This piece joins the last two joints of a robot arm. Datum: the point where the tilt axis crosses the tool's axis.

- Tilt reducer: its face lies 105 mm to one side, square to the tilt axis. It has a 70 mm pilot, 5 mm high, and nine M12 threads at ten equal places on a 110 mm circle. The tenth place, toward the tool, has a 10 mm hole for the head of a shouldered diamond pin, whose 8 mm shank, 10 mm long, is pressed into this piece.
- Tool reducer: its face lies 155 mm forward. Flange 190 mm, spigot 150 x 30 mm, eight M8 screws on a 170 mm circle, and a 10 mm hole for a second such pin at 85 mm radius.
- Its motor, 110 mm square and 200 mm long, starts 30 mm behind that face.
- Load: 100 kg at 640 mm and a 60 kg gripper at about 400 mm, in any direction; 3.06 kN m peak about the tilt axis.
- Every kilogram here burdens the whole arm. 40 a year.

Weight at the arm's end calls for aluminium, and 40 a year repays a pattern but not a die: sand-cast A356, then milled.

The two faces stand square to each other, so the housing is an angle: a foot on the tilt reducer, a 30 mm ring for the tool reducer, and a sloping wall on each side. The motor lies between the walls in a pocket 136 mm wide. Foot, walls and pocket all draw along the tilt axis with one degree of draft, so the mould needs no core. The 150 mm bore is milled from the solid. Where the pocket's floor meets the walls and the ring, the casting could tear at a sharp corner as it cools, and crack there under load, so 5 mm fillets round these corners. The washers' seats cut about 2 mm into the fillets' feet, and the bore takes their tops at the ring's middle. Behind the walls the foot's two edges stand 1 mm above the pocket's floor, so the fillets run on past the walls' ends.

The foot is 28 mm thick, milled to 26 under the screws. Their heads and washers clear the motor by about 9 mm. With the load sideways, 863 N m on a foot 180 mm wide gives 37 MPa, before the walls help. The 3.06 kN m peak, in the foot's own plane, gives about 20 MPa.

Pilots centre both reducers, and 8 mm holes take the pins.

The part in CadQuery (millimetres):

```python
"""Wrist housing."""

import math
import cadquery as cq

CLEAR = {3: 3.4, 4: 4.5, 5: 5.5, 6: 6.6, 8: 9, 10: 11, 12: 13.5, 16: 17.5, 20: 22}
PILOT_PLAY = 0.2
LEAD_IN = 1
CLOCK_SHANK = (8, 10)
DOWEL_BORE_DEPTH = 14
DRAFT = 1
STOCK = 4
POCKET_FILLET = 5


def polar(radius, angle):
    return radius * math.cos(math.radians(angle)), radius * math.sin(math.radians(angle))


def ring(diameter, count, start=0):
    return [polar(diameter / 2, start + 360 * k / count) for k in range(count)]


CARRIER_PILOT = 5


class Reducer:
    def __init__(self, body, pcd, screw, count, rise, pilot, out_screw, out_spots):
        self.body = body
        self.pcd = pcd
        self.screw = screw
        self.count = count
        self.rise = rise
        self.pilot = pilot
        self.out_screw = out_screw
        self.out_spots = out_spots


WRIST_REDUCER = Reducer(180, 200, 8, 8, 45, 70, 12, ring(110, 10)[1:])
TOOL_REDUCER = Reducer(150, 170, 8, 8, 45, 60, 8, ring(100, 12, 15))
FLANGE_OUT = 220
CHEEK_IN = -150
WRIST_SIDE, WRIST_SIDE_T, WRIST_HALF, WRIST_RING_T, WRIST_REAR, WRIST_SEAT_D = CHEEK_IN + WRIST_REDUCER.rise, 26, 97, 30, 82, 26
TOOL_FLANGE_T = 20
WRIST_FRONT = FLANGE_OUT - TOOL_FLANGE_T - TOOL_REDUCER.rise


def holes(body, plane, spots, d, depth):
    return body.cut(cq.Workplane(plane).pushPoints(spots).circle(d / 2).extrude(-depth))


def belted(plane, *circles):
    """The outline that a taut band round the circles (x, y, r) makes; they run anticlockwise."""
    touch = []
    for (x0, y0, r0), (x1, y1, r1) in zip(circles, circles[1:] + circles[:1]):
        touch.append(math.degrees(math.atan2(y1 - y0, x1 - x0) - math.acos((r0 - r1) / math.hypot(x1 - x0, y1 - y0))))

    def on(c, angle):
        dx, dy = polar(c[2], angle)
        return c[0] + dx, c[1] + dy

    band = cq.Workplane(plane).moveTo(*on(circles[0], touch[-1]))
    for k, c in enumerate(circles):
        a, b = touch[k - 1], touch[k]
        if k:
            band = band.lineTo(*on(c, a))
        band = band.threePointArc(on(c, a + (b - a) % 360 / 2), on(c, b))
    return band.close()


def seat(body, plane, d, depth):
    """A pilot bore with its lead-in."""
    r = (d + PILOT_PLAY) / 2
    section = cq.Plane(plane.origin, plane.xDir, plane.yDir * -1)
    bore = (
        cq.Workplane(section)
        .polyline([(0, 0), (r + LEAD_IN, 0), (r, -LEAD_IN), (r, -depth), (0, -depth)])
        .close()
        .revolve(360, (0, 0, 0), (0, 1, 0))
    )
    return body.cut(bore)


def case_spots(g):
    return ring(g.pcd, g.count, 180 / g.count)


def case_dowel(g):
    return [(g.pcd / 2, 0)]


def carrier_dowel(g):
    return [(math.hypot(*g.out_spots[0]), 0)]


def slope(run):
    return run * math.tan(math.radians(DRAFT))


def link_face(body, plane, g, grip):
    """The pilot recess, dowel hole and screw holes by which a link sits on a reducer's carrier."""
    body = seat(body, plane, g.pilot, CARRIER_PILOT + 1)
    body = holes(body, plane, g.out_spots, CLEAR[g.out_screw], grip)
    return holes(body, plane, carrier_dowel(g), CLOCK_SHANK[0], DOWEL_BORE_DEPTH)


def housing_face(body, plane, g, bore_depth, thread_depth):
    """The pilot bore, dowel hole and tapped holes in which a reducer's case sits."""
    body = seat(body, plane, g.body, bore_depth)
    body = holes(body, plane, case_spots(g), g.screw, thread_depth)
    return holes(body, plane, case_dowel(g), CLOCK_SHANK[0], DOWEL_BORE_DEPTH)


WRIST_FOOT = cq.Plane((0, WRIST_SIDE, 0), (1, 0, 0), (0, -1, 0))
WRIST_FACE = cq.Plane((WRIST_FRONT, 0, 0), (0, 0, -1), (1, 0, 0))


def wrist_housing_casting():
    foot, front, back = WRIST_SIDE - STOCK, WRIST_FRONT + 2, WRIST_FRONT - WRIST_RING_T
    tall, bed = WRIST_HALF - foot, cq.Plane((0, foot, 0), (1, 0, 0), (0, 1, 0))
    wide, nose = WRIST_HALF + slope(tall), front + slope(tall)
    pocket = (
        cq.Workplane(bed)
        .workplane(offset=STOCK + WRIST_SIDE_T + 2)
        .moveTo(-2 * WRIST_REAR, -68)
        .lineTo(back - 8, -68)
        .tangentArcPoint((back, -60), relative=False)
        .lineTo(back, 60)
        .tangentArcPoint((back - 8, 68), relative=False)
        .lineTo(-2 * WRIST_REAR, 68)
        .close()
        .extrude(tall, taper=-DRAFT)
        .faces("<Y")
        .edges("not <X")
        .fillet(POCKET_FILLET)  # round the floor, but for its open end
    )
    # The slope ends 1 above the pocket's floor, so that the fillets run on past the walls
    flank = (
        cq.Workplane("XY", origin=(0, 0, -wide - 1))
        .polyline([(-WRIST_REAR - 9, foot + 33), (10, foot + 33), (back - 6, 30), (back - 3, WRIST_HALF + 1), (-WRIST_REAR - 9, WRIST_HALF + 1)])
        .close()
        .extrude(2 * (wide + 1))
        .edges(cq.selectors.NearestToPointSelector((10, foot + 33, 0)))
        .fillet(30)
        .edges(cq.selectors.NearestToPointSelector((back - 6, 30, 0)))
        .fillet(10)
    )
    # the ring's round top
    crown = (
        cq.Workplane("YZ")
        .center(WRIST_HALF + 25, 0)
        .rect(2 * WRIST_HALF, 4 * WRIST_HALF)
        .extrude(2 * WRIST_FRONT)
        .cut(cq.Workplane("YZ").circle(WRIST_HALF + 4).extrude(2 * WRIST_FRONT))
    )
    return (
        belted(bed, (0, 0, WRIST_REAR), (nose - 8, 8 - wide, 8), (nose - 8, wide - 8, 8))
        .extrude(tall, taper=DRAFT)
        .cut(pocket)
        .cut(flank)
        .cut(crown)
    )


# The foot and the front are faced off
machined = cq.Workplane("XY").box(400, 400, 400, centered=(False, False, True)).translate((WRIST_FRONT - 400, WRIST_SIDE, 0))
housing = wrist_housing_casting().intersect(machined)
housing = link_face(housing, WRIST_FOOT, WRIST_REDUCER, WRIST_SIDE_T)
housing = housing.cut(
    cq.Workplane(WRIST_FOOT)
    .workplane(offset=-WRIST_SIDE_T)
    .pushPoints(WRIST_REDUCER.out_spots)
    .circle(WRIST_SEAT_D / 2)
    .extrude(-3)
)
housing = housing_face(housing, WRIST_FACE, TOOL_REDUCER, WRIST_RING_T + 4, 20)

result = housing
```
